Each front strut of a drill rig is a telescope: a solid leg slides in a sleeve, which slides in an outer post. This part forms the sleeve's lower end. Heights are from its own lower face.

- The sleeve is tube, 50 mm outside and 37 inside. It is joined to this part by welding.
- The leg is bright bar, 35 mm in diameter, with cross holes of 16 mm at 100 mm pitch. A removable lock pin, 25 mm up, fixes it to this part.
- A screw at 90 degrees to the pin, 60 mm up, must end the leg's travel in its slot. The slot's floor is 13 mm from the axis.
- When shut, the part lands on a 45 mm eye below, and the post, 52 mm inside, lands on it.
- It may be at most 120 mm high.
- The strut carries up to about 85 kN.
- 240 a year.

The lock pin decides the wall. In the bare sleeve, 6.5 mm thick, 85 kN on a 16 mm pin would press with about 410 MPa, above S355's yield, and the hole could stretch. An outside of 60 mm gives walls of 11.5 mm and about 230 MPa.

So the ring is turned from thick S355 tube, 100 mm high, with a 37 mm bore that continues the sleeve's. At the top, a socket 50.3 mm wide and 12 deep centres the sleeve. Its 3 mm chamfer holds the weld, which must stay flush because the post lands there.

The pin's 16 mm hole crosses at 25 mm. At 60 mm an M10 thread enters from one side only; the wall gives it more than one diameter of thread, and a 16 mm screw stops 1 mm short of the slot's floor.

The lower outer edge has a 5 mm chamfer. Inside it, the face is still 50 mm across and covers the rim of the 45 mm eye.

The part in build123d (millimetres):

```python
"""Sleeve ring."""

from build123d import *

SLEEVE_D = 50
LEG_D = 35
STAGE_PLAY = 2  # the stages are tube and bar as sold
SLEEVE_BORE = LEG_D + STAGE_PLAY
RING_SOCKET, RING_WELD = 12, 3  # a socket centres the ring on the sleeve, and their weld lies in a groove
SLEEVE_RING = (60, 100)
STAGE_STOP_Z = 60
LOCK_PIN_D = 16
LOCK_PITCH = 100
LOCK_Z = 25


def at(x=0, y=0, z=0, z_dir=(0, 0, 1), x_dir=None):
    return Plane((x, y, z), x_dir or ((0, 1, 0) if z_dir[0] else (1, 0, 0)), z_dir).location


def outline(*corners):
    """A flat face through corners (x, y) or (x, y, radius)."""
    points = [c[:2] for c in corners]
    if sum(a[0] * b[1] - a[1] * b[0] for a, b in zip(points, points[1:] + points[:1])) < 0:
        points.reverse()
    face = Face(Wire.make_polygon(points))
    for x, y, radius in (c for c in corners if len(c) > 2):
        face = face.fillet_2d(radius, [face.vertices().sort_by_distance((x, y, 0))[0]])
    return face


def half_section(*corners):
    """Half the section of a turned piece, through corners (diameter, z) or (diameter, z, chamfer)."""
    spots, points = [Vector(c[0] / 2, c[1]) for c in corners], []
    for k, corner in enumerate(corners):
        neighbours = (spots[k - 1], spots[(k + 1) % len(spots)])
        points += [spots[k] + (n - spots[k]).normalized() * corner[2] for n in neighbours] if len(corner) > 2 else [spots[k]]
    return Plane.XZ * outline(*[(p.X, p.Y) for p in points])


def lock_holes(first, stroke=0):
    """Where lock pins cross a strut."""
    return [at(0, 0, first + z, (0, 1, 0)) for z in range(0, stroke + 1, LOCK_PITCH)]


def stop_screw(diameter):
    """Where the stop screw enters a stage of that diameter."""
    return at(-diameter / 2, 0, STAGE_STOP_Z, (-1, 0, 0))


(diameter, height), socket = SLEEVE_RING, SLEEVE_D + 0.3
with BuildPart() as part:
    revolve(half_section((SLEEVE_BORE, 0), (diameter, 0, 5), (diameter, height), (socket, height, RING_WELD), (socket, height - RING_SOCKET), (SLEEVE_BORE, height - RING_SOCKET)))
    with Locations(*lock_holes(LOCK_Z)):
        Hole(LOCK_PIN_D / 2, diameter)
    with Locations(stop_screw(diameter)):
        Hole(10 / 2, diameter / 2)  # M10

result = part.part
```
